A robot's arm stands on a turning base; this piece joins the turret's gear to the bracket that holds the shoulder. Datum is the centre of the gear's output face, 132 mm across, with eight M8 threads on a 78 mm circle and an 8 mm dowel 49 mm out. The bracket is 27 mm thick and about 142 wide. It stands 22 mm above the face, between 103 and 130 mm to the right. It carries up to 1,534 N m about an axis across the robot and 420 about one along it.

An 8 mm cable comes up the middle and goes on to the bracket; a 5 mm cable goes to an M12 socket at the front edge, 24 mm left of the middle. A 2.28 mm sheet cover lies on top, over the cables. Three M4 screws hold it: two 44 mm to the right, 44 before and behind the middle, and one 58 to the left. The fixed drum below, 200 mm across, ends 4 mm under the face, and the shoulder's housing passes 34 mm above it. Rain and mud; 30 a year.

All of the arm's moment enters at one edge, through the bracket's foot. Four M10 screws from below, 28 and 56 mm either side of the middle, hold it. If the foot pivots on its edges, the farthest screw takes 1,534 x 127 / 28,004 = 7.0 kN, and the sideways moment, on the outer edge 13 mm from the screws, adds 420 / 0.013 / 4 = 8.1 kN; together that is below an M10's preload. Their heads are sunk 11 mm, which leaves 13 mm of metal under them.

I mill the table from 7075-T6 plate, 24 mm thick. It reaches 2 mm down round the gear's output and centres on it, and still clears the drum by 2 mm. 

Grooves in the top carry the cables, 10 mm wide, from a 26 mm middle hole to the bracket and to the socket's thread in the edge. Curved pockets underneath leave a 4 mm skin outside the screw circle and take out weight. The table is anodised black.

The model, in build123d:

```python
"""Turret table."""

import math
from collections import namedtuple
from build123d import *

PITCH = {3: 0.5, 4: 0.7, 5: 0.8, 6: 1.0, 8: 1.25, 10: 1.5, 12: 1.75}
CLEAR = {3: 3.4, 4: 4.5, 5: 5.5, 6: 6.6, 8: 9.0, 10: 11.0, 12: 13.5}
HEAD = {3: 5.5, 4: 7.0, 5: 8.5, 6: 10.0, 8: 13.0, 10: 16.0, 12: 18.0}
LEAD_IN = 0.5
Drive = namedtuple("Drive", "size case output length case_circle case_screw case_count out_circle out_screw out_count dowel wave stator gap stack grip brake")
TURRET_DRIVE = Drive(40, 170, 132, 50, 158, 6, 12, 78, 8, 8, 49, 15, 115, 76, 22, 14, 80)
OUTPUT_DOWEL = 8
SLEEVE_D = 26
TURRET_FACE = 376
TABLE_HALF, TABLE_TOP, CHANNEL = 102, 398, 10
SHOULDER_FACE = 105
BRACKET_OUT = 130


def polar(radius, angle, centre=(0, 0)):
    return centre[0] + radius * math.cos(math.radians(angle)), centre[1] + radius * math.sin(math.radians(angle))


def on_circle(diameter, count, start=0):
    return [polar(diameter / 2, start + 360 * k / count) for k in range(count)]


def tangent_normal(a, b):
    """The angle of the outward normal of the line that runs anticlockwise from circle a to circle b."""
    return math.degrees(math.atan2(b[1] - a[1], b[0] - a[0]) - math.asin((b[2] - a[2]) / math.dist(a[:2], b[:2]))) - 90


def wrap(circles):
    """The face inside a line drawn anticlockwise round circles (x, y, radius); a negative radius is an inside corner."""
    normals, edges = [tangent_normal(a, b) for a, b in zip(circles, circles[1:] + circles[:1])], []
    for k, (x, y, r) in enumerate(circles):
        before, after, (nx, ny, nr) = normals[k - 1], normals[k], circles[(k + 1) % len(circles)]
        sweep = (after - before) % 360 if r > 0 else -((before - after) % 360)
        if r:
            edges.append(Edge.make_three_point_arc(*(polar(r, before + sweep * t, (x, y)) for t in (0, 0.5, 1))))
        edges.append(Edge.make_line(polar(r, after, (x, y)), polar(nr, after, (nx, ny))))
    return Face(Wire(edges))


def outline(points, radius=0):
    """An anticlockwise polygon with rounded corners; a third number in a point is its own radius."""
    circles = []
    for before, point, after in zip(points[-1:] + points[:-1], points, points[1:] + points[:1]):
        here, r = Vector(point[:2]), point[2] if len(point) > 2 else radius
        back, on = (Vector(before[:2]) - here).normalized(), (Vector(after[:2]) - here).normalized()
        centre = here + (back + on).normalized() * (r / math.sin(math.radians(back.get_angle(on)) / 2))
        circles.append((centre.X, centre.Y, math.copysign(r, on.cross(back).Z)))
    return wrap(circles)


def curved_slot(radius, start, end, width):
    return Face(Wire([Edge.make_circle(radius, start_angle=start, end_angle=end)]).offset_2d(width / 2))


def half_section(*steps):
    """The half section of a round piece through points (diameter, z); a third number is a chamfer there."""
    plain, points = [Vector(s[0] / 2, 0, s[1]) for s in steps], []
    for k, step in enumerate(steps):
        near = (plain[k - 1], plain[(k + 1) % len(steps)])
        points += [plain[k] + (n - plain[k]).normalized() * step[2] for n in near] if len(step) > 2 else [plain[k]]
    return Face(Wire.make_polygon(points))


def slab(face, low, high, mode=Mode.ADD, on=Plane.XY):
    """Extrudes a face from low to high along a plane's normal."""
    extrude(on.offset(low) * face, amount=high - low, dir=on.z_dir, mode=mode)


def facing(way, points):
    """Places for holes and screws: z points out of the work."""
    return [Plane(origin=point, z_dir=way).location for point in points]


def above(z, points):
    return facing((0, 0, 1), [(*p, z) for p in points])


def below(z, points):
    return facing((0, 0, -1), [(*p, z) for p in points])


def cut_round(places, *steps):
    with Locations(*places):
        add(Solid.revolve(half_section(*steps), 360, Axis.Z), mode=Mode.SUBTRACT)


def hole(places, diameter, depth):
    cut_round(places, (0, 0), (diameter, 0), (diameter, -depth), (0, -depth))


def seat(places, diameter, depth):
    """A bore that fits, with its lead-in."""
    cut_round(places, (0, 0), (diameter + 2 * LEAD_IN, 0), (diameter, -LEAD_IN), (diameter, -depth), (0, -depth))


def tapped(places, size, engaged):
    """A blind thread for a screw that goes in so far, with the tap drill's hole under it."""
    thread, core = engaged + 2 * PITCH[size], round(size - PITCH[size], 1)
    cut_round(places, (0, 0), (size, 0), (size, -thread), (core, -thread), (core, -thread - 2 * PITCH[size]), (0, -thread - 2 * PITCH[size]))


def counterbored(places, size, depth, sink):
    cut_round(places, (0, 0), (HEAD[size] + 1, 0), (HEAD[size] + 1, -sink), (CLEAR[size], -sink), (CLEAR[size], -depth), (0, -depth))


def rim(builder, side):
    """The outer edges of the top (1) or bottom (-1) face."""
    return builder.faces().filter_by(Plane.XY).sort_by(Axis.Z)[-1 if side > 0 else 0].outer_wire().edges()


ORIGIN = [(0, 0)]


def output_points(drive):
    return on_circle(drive.out_circle, drive.out_count, 180 / drive.out_count)


def output_dowel(drive):
    return [polar(drive.dowel, 45)]


def output_seat(drive, top, bore):
    """Register, middle hole and counterbores of a link that lies from z = -2 to top on a drive's output."""
    seat(below(-2, ORIGIN), drive.output + 0.05, 2)
    hole(above(top, ORIGIN), bore, top)
    counterbored(above(top, output_points(drive)), drive.out_screw, top, top - drive.grip)
    if drive.dowel:
        hole(above(top, output_dowel(drive)), OUTPUT_DOWEL + 0.1, top)


TABLE_THICK = TABLE_TOP - TURRET_FACE
BRACKET_SCREWS = [(x, SHOULDER_FACE + 12) for x in (-56, -28, 28, 56)]
TABLE_COVER_SCREWS = [(-44, 44), (44, 44), (0, -58)]
MAST_PLUG = facing((-1, 0, 0), [(-TABLE_HALF, -24, 10)])

flat = 42
with BuildPart() as table:
    slab(outline([(-TABLE_HALF, -flat), (-flat, -TABLE_HALF), (flat, -TABLE_HALF), (TABLE_HALF, -flat), (TABLE_HALF, 62), (76, BRACKET_OUT + 5),
                  (-76, BRACKET_OUT + 5), (-TABLE_HALF, 62)], 6), -2, TABLE_THICK)
    chamfer(rim(table, 1), 1.5)
    output_seat(TURRET_DRIVE, TABLE_THICK, SLEEVE_D)
    for start, end in ((-137, 35), (145, 170)):
        slab(curved_slot(83, start, end, 26), -2, TABLE_THICK - 4, Mode.SUBTRACT)
    slab(wrap([(0, 0, CHANNEL / 2), (0, BRACKET_OUT - 9, CHANNEL / 2)]), 6, TABLE_THICK, Mode.SUBTRACT)
    counterbored(below(-2, BRACKET_SCREWS), 10, TABLE_THICK + 2, 11)
    tapped(above(TABLE_THICK, TABLE_COVER_SCREWS), 4, 8)
    hole(MAST_PLUG, 12, 10)  # M12 x 1 socket
    hole(MAST_PLUG, 11, 14)
    slab(wrap([(-84, -24, 5), (-46, 0, 5)]), 5, TABLE_THICK, Mode.SUBTRACT)
    slab(wrap([(-46, 0, 5), (0, 0, 5)]), 5, TABLE_THICK, Mode.SUBTRACT)

result = table.part
```
